A motor driver board has no fan, and its power transistors must pass their heat to an aluminium block underneath.

- Block's top: 66 × 20 mm, centred 37 mm from the joint's axis.
- The board's bare underside lies 2 mm above it and parallel, give or take 0.2 mm. Spacers set this distance, two of them 78 mm apart just past the block's ends, so the board must not be bent or lifted.
- Heat: up to 10 W, with no more than 10 K across the gap.
- The tracks carry 48 V and must stay insulated from the block.
- When the board is taken out, the part has to stay on the block.
- 600 a year.

Paste can't fill 2 mm reliably, and a hard shim can't follow a gap that varies by 0.2. A soft, ceramic-filled silicone sheet does both and insulates.

It covers the whole block, 66 × 20 mm. At 3 W/m·K and 2 mm thick, its resistance is 0.002 / (3 × 0.00132) = 0.5 K/W, so 10 W costs 5 K.

The sheet is 2.5 mm thick. The board squeezes it by a fifth, and in the widest gap of 2.2 mm it is still pressed by 0.3. It must be an extra-soft grade, which pushes back with no more than 10 kPa in the narrowest gap of 1.8 mm: 13 N over the block. Reckoned as a beam 40 mm wide (22 GPa) resting on the two spacers, the 1.6 mm board then bows by 0.3 mm, about half of the 0.75% that a new board may have. A common grade at 50 kPa would push with 66 N and bend it. One side is self-adhesive and sticks to the block. It is a plain rectangle, laser cut from sheet without a tool.

The model, in build123d:

```python
"""Large gap pad."""

import math
from collections import namedtuple
from types import SimpleNamespace
from build123d import *

LEAD = 0.5  # lead-in chamfer
PITCH = {2.5: 0.45, 3: 0.5, 4: 0.7, 5: 0.8, 6: 1, 8: 1.25, 10: 1.5, 16: 2}
Bearing = namedtuple("Bearing", "number bore d width grams flange", defaults=(0,))
B6810 = Bearing(6810, 50, 65, 7, 52)
B6807 = Bearing(6807, 35, 47, 7, 29)
B6704 = Bearing(6704, 20, 27, 4, 6)
OUTPUT_READER_PLUG = (4.5, 10.25, 5)
Connector = namedtuple("Connector", "series length width height poles pitch hole amps")
XT60 = Connector("XT60", 26, 15.5, 8.1, 2, 7.2, 2.7, 30)
MR60 = Connector("MR60", 26, 20.5, 8.1, 3, 6, 2.7, 30)
SIGNAL_WIRE = 2
WIRE_HEIGHT = 4
Core = namedtuple("Core", "d colour pole")
STOP_A, STOP_B = Core(1.5, "white", -3), Core(1.5, "brown", 3)
LOGIC = Core(1, "blue", -1)
BUS = Core(SIGNAL_WIRE, "green", 0.5)
Loom = namedtuple("Loom", "name wire bend fan turn plug control")
HEAVY = Loom("Large", 3.6, 11, 13, 30, XT60, (STOP_A, LOGIC, BUS, STOP_B))
RunEnd = namedtuple("RunEnd", "loom x y turn")
BAND_WALL = 2
NECK_GAP = 1
PILOT = 2
SPRING_GAP = 1  # fitted height of the wave spring
RETAINER = 2.5
SHAFT_SEAL = 4
RING_WIDTH = 5
READER = 3.5
READER_GAP = 0.5
PLATE = 4
BOARD = 1.6
BOARD_PILLAR = 12
GAP_PAD = 2.5
SIGNAL_ROW = (-14, -5.5, 12.5)


def joint_size(**sizes):
    """One size of joint, with the levels along its axis worked out from the output to the cap.

    mouth, branch, top, seam: from the origin to the output end, the branch's shoulder, the cap's crown and the middle of its seam.
    cap_screws: the angle and length of each. legs, window: height of the brake plate's four legs, and the gap between them.
    rated, average, peak: the gear's rated torque, and its limits for the average and the repeated peak torque. amps: the motor's peak current, rms.
    gear_lead: the chamfer at the mouth of the gear's seat, where that seat is no wider than the output flange that turns in it.
    pocket_lean: the back of the branch's pocket leans so far, which thickens the wall that feeds the gear's ring as the casting freezes.
    """
    j = SimpleNamespace(**sizes)
    j.r = j.d / 2
    j.neck_r, j.neck, j.throat_r = j.r - BAND_WALL, j.band - NECK_GAP, j.spigot / 2 - j.rim
    j.reach = j.mouth + j.band  # to the output flange's seat
    j.z_web = j.z_gear - j.web
    j.z_race = j.z_gear + j.spline_width + 2
    j.z_back = j.z_gear + j.gear_length
    j.z_front = j.z_back - PILOT + RETAINER
    j.z_seal = j.z_front - 2 - SHAFT_SEAL
    j.z_ring = j.z_back + j.front.width + 2
    j.z_stack = j.z_ring + 1 + j.end_turns
    j.z_end = j.z_stack + j.stack + j.end_turns + 1 + PILOT
    j.z_brake = j.z_end + j.end_plate
    j.z_rear = j.z_brake - 2 - SPRING_GAP - j.rear.width
    j.z_plate = j.z_brake + j.legs
    j.z_top = j.z_plate + PLATE
    j.z_tail = j.z_plate - READER - READER_GAP
    j.brake_width = j.z_tail - RING_WIDTH - 1 - j.z_brake
    j.z_board = j.z_top + BOARD_PILLAR
    j.z_tube = j.z_web + 2.5
    j.tube_length = j.z_top + READER + READER_GAP + RING_WIDTH + LEAD - j.z_tube
    j.z_guide = j.z_plate + j.guide.flange
    j.z_nose = j.z_seal - 1.5
    j.z_hub = j.z_nose - j.hub_screw[1] + 2 * j.hub_screw[0]
    j.tail_d, j.flats, j.tip_d = j.rear.bore - 0.5, j.rear.bore - 2, j.rear.bore - 2.5
    j.gear_pilot, j.retainer_d = j.spline_d + 3, j.front.d + 20
    j.pillar_r, j.board_r = (j.cartridge_d + j.stator_d) / 4, j.cartridge_d / 2
    j.drop_r = j.r - j.wall - j.branch_loom.wire / 2 - 2.2  # where the harness runs down beside the drive
    j.tube_bend = j.tube_bore / 2 + 3
    j.ties = [RunEnd(j.tube_loom, -j.tube_bend - 1.5, 0, HEAVY.turn if j.tube_loom is HEAVY else 0),
              RunEnd(j.branch_loom, min(j.drop_r - j.branch_loom.bend - 1.5, j.board_r - 4), j.drop_y, j.branch_loom.turn)]
    j.z_wires = j.z_board + BOARD + WIRE_HEIGHT
    j.rise_y = j.motor_y + 3 * j.phase_wire  # where the motor's wires rise past the flat of plate and driver
    j.notch = 2 * math.ceil(1.5 * j.phase_wire + 0.5)  # for the three side by side
    j.flat_y = math.floor(j.rise_y - 1.5 * j.phase_wire)
    j.signal_x = round(math.sqrt(j.board_r ** 2 - (SIGNAL_ROW[-1] + OUTPUT_READER_PLUG[1] / 2) ** 2) - 2)
    return j


LARGE = joint_size(
    name="Large", d=149.5,  # goes between the jaws of a 150 vise
    mouth=83, branch=83, blend=81, band=22,
    top=98, seam=61, cap_round=33, cap_screw_r=65, cap_recess=6.4, cap_screws={30: 18, 90: 35, 150: 45, 210: 45, 270: 35, 330: 18},
    wall=5, bulkhead=14, pocket=45, pocket_lean=25, spigot=136, rim=10, neck_screws=10, neck_screw=(5, 12), dowel=(4, 8),
    gear_size=32, ratio=121, gear_d=142, gear_lead=0, z_gear=-73, gear_length=46, gear_pcd=132, gear_screw=(5, 45), pitch_d=82,
    spline_d=110, spline_width=20, spline_pcd=100, spline_screw=(5, 20), web=10,
    hub_pcd=41, hub_screw=(4, 16), nose_d=30, nose_seal=4, seal_d=58, shaft_bore=25, front=B6810, rear=B6807, guide=B6704,
    cartridge_d=118, stator_d=102, stator_bore=66, rotor_bore=44, stack=25, end_turns=6, end_plate=5, retainer_screw=(3, 8),
    brake_d=88, brake_pcd=76, brake_screw=(3, 20), ring_d=52, legs=30, window=52, block=(66, 20),
    lead_r=45, phase_wire=2.5, motor_y=49, motor_plug=MR60, tube_d=22, tube_bore=18, drop_y=0, tube_loom=HEAVY, branch_loom=HEAVY,
    watts=800, motor_nm=3.2, brake_nm=3.4, preload=100, rated=178, average=281, peak=450, speed=120, amps=30,
    gear_grams=2940, stator_grams=1050, rotor_grams=330, brake_grams=670)
Cove = namedtuple("Cove", "r z radius")  # a rounded inside corner of a half section


def first_drill(holes):
    """Diameter and full depth of the drill that goes ahead of a tap or reamer."""
    if holes.kind == "tap":
        pitch = holes.pitch or PITCH[holes.d]
        return round(holes.d - pitch, 2), holes.depth + 3 * pitch
    return round(holes.d) - 0.15 if holes.kind == "ream" else holes.d, holes.depth


def drill(*patterns):
    """Cuts hole patterns into the part that is being built."""
    for holes in patterns:
        r, sink = holes.d / 2, holes.sink / 2
        wall = [(sink, 0.5), (sink, 0), (r, r - sink)] if sink else [(r, 0.5)]
        core, deep = first_drill(holes)
        floor = [(core / 2, -holes.depth), (core / 2, -deep), (0, -deep - 0.3 * core)] if holes.blind else [(0, -holes.depth)]
        cutter = turned(list(dict.fromkeys([(0, 0.5), *wall, (r, -holes.depth), *floor])))
        with Locations(*holes.places):
            add(cutter, mode=Mode.SUBTRACT)


def chamfered(corners):
    """A half section (r, z); a third number chamfers that corner."""
    points = []
    for k, (r, z, *size) in enumerate(corners):
        if not any(size):
            points.append((r, z))
            continue
        for other in (corners[k - 1], corners[(k + 1) % len(corners)]):
            share = size[0] / math.dist((r, z), other[:2])
            points.append((r + (other[0] - r) * share, z + (other[1] - z) * share))
    return points


def half_section(corners):
    sharp = [corner[:2] if isinstance(corner, Cove) else corner for corner in corners]
    face = Face(Wire.make_polygon([(r, 0, z) for r, z in chamfered(sharp)]))
    for cove in (corner for corner in corners if isinstance(corner, Cove)):
        face = face.fillet_2d(cove.radius, face.vertices().sort_by_distance((cove.r, 0, cove.z))[:1])
    return face


def turned(corners):
    return Solid.revolve(half_section(corners), 360, Axis.Z)


def block_place(j):
    return Pos(0, j.ring_d / 2 + 1 + j.block[1] / 2)


def plate_part(outline, thickness, *patterns):
    with BuildPart() as plate:
        extrude(outline, amount=thickness)
        drill(*patterns)
    return plate.part


def gap_pad_outline(j):
    with BuildSketch() as outline:
        with Locations(block_place(j)):
            Rectangle(*j.block)
    return outline.sketch


j = LARGE

result = plate_part(gap_pad_outline(j), GAP_PAD)
```
